Switches outside a gripper's cylinder sense a ring magnet, 22 x 16 x 4, and this piece keeps that magnet against the piston. It fills the 6 mm between the piston's back face, taken as zero, and a 12 mm tail rod, on a 9 mm spigot; a clamp force of about 3.7 kN passes through it, and it closes the piston's O-ring recess, which is 12.1 mm across at the face. In a 25 mm cylinder it also meets a soft stop ring, 13 inside and 18.8 outside, with 264 N at the end of the stroke, and 4,000 are made a year.

A bonded magnet should not carry a bolt load, so the clamp force needs its own path. The holder's hub is 4.2 long against the magnet's 4, and takes the 3.7 kN from the tail rod to the piston. The magnet lies loose in the 0.2 that is left.

The hub is 15.8 across, to pass the magnet's bore, and reaches beyond the O-ring recess to close it. A flange 22 across and 1.8 thick shuts the magnet in and gives the stop ring a full face. With 1.5 mm to the cylinder all round, it never touches the wall.

It is turned from 6061-T6 bar, which is non-magnetic and leaves the field free to reach the switches.

CAD program (CadQuery, mm):

```python
"""Magnet holder."""

import cadquery as cq

LEAD = 0.3  # lead-in on bores and spigots
SPIGOT_D = 9
MAGNET_D, MAGNET_BORE, MAGNET_T, MAGNET_PLAY = 22, 16, 4, 0.2
HOLDER_L = 6
HOLDER_HUB_L = MAGNET_T + MAGNET_PLAY

hub = MAGNET_BORE - MAGNET_PLAY
holder = (
    cq.Workplane("XY")
    .circle(hub / 2)
    .extrude(HOLDER_HUB_L)
    .faces(">Z")
    .workplane()
    .circle(MAGNET_D / 2)
    .extrude(HOLDER_L - HOLDER_HUB_L)
    .faces(">Z")
    .edges()
    .chamfer(LEAD)
    .faces(">Z")
    .workplane()
    .hole(SPIGOT_D)
    .faces("<Z")
    .edges()
    .chamfer(LEAD)
)

result = holder
```
